A telescopic leg frame is locked by hand knobs. This part gives a knob its thread on the thin outer tube.

- Tube: steel, 22 mm outside, 1.5 mm wall, with an 8.5 mm hole for the knob's stud.
- Knob: M8 stud, 16 mm long, with a cone point. When the point sits in the inner rod's dimple, the knob's face is 20.8 mm from the tube's axis. It must not touch anything before then.
- Load: about 1.2 kN along the stud when tightened by hand, and 300 N along the rod from the leg.
- Turned in and out at each change of patient.
- The finished frame is powder coated.
- 1,600 a year, four on each machine.

A 1.5 mm wall holds barely one turn of M8, so the thread needs a body of its own. This is a short boss turned from S235 bar, the same kind of steel as the tube it is welded to.

Its top stands 19 mm from the tube's axis. That leaves 1.8 mm under the knob's face, so the point always seats first. It also gives 8 mm of thread above the tube, one stud diameter. At 1.2 kN the thread's core sees under 10 MPa in shear, which leaves plenty for wear.

The boss is 14 mm across, with 3 mm of wall round the thread. Its foot is milled to an 11 mm radius so that it sits on the tube. Near its sides the foot stands slightly clear, which lets the weld in.

The thread is tapped after welding and plugged for the coat. The top edge has a 0.5 mm chamfer.

The part in FreeCAD (millimetres):

```python
"""Knob boss. Its top is at z = 0; the tube's axis runs along x at z = -19."""

import FreeCAD as App
import Part
from FreeCAD import Vector

TUBE_D = 22
TUBE_R = TUBE_D / 2
SADDLE_START = 7  # from the tube's axis; this boss begins 2 mm farther out
KNOB_BOSS_D = 14
KNOB_BOSS_TOP = 19
KNOB_THREAD = 8

height = KNOB_BOSS_TOP - SADDLE_START - 2

boss = Part.makeCylinder(KNOB_BOSS_D / 2, height, Vector(0, 0, -height))
top_edges = [e for e in boss.Edges if e.CenterOfMass.z > -0.01]
boss = boss.makeChamfer(0.5, top_edges)

hole = Part.makeCylinder(KNOB_THREAD / 2, height + 2, Vector(0, 0, -height - 1))
tube = Part.makeCylinder(
    TUBE_R, 2 * KNOB_BOSS_D, Vector(-KNOB_BOSS_D, 0, -KNOB_BOSS_TOP), Vector(1, 0, 0)
)
boss = boss.cut(hole).cut(tube)

result = boss
Part.show(result)
```
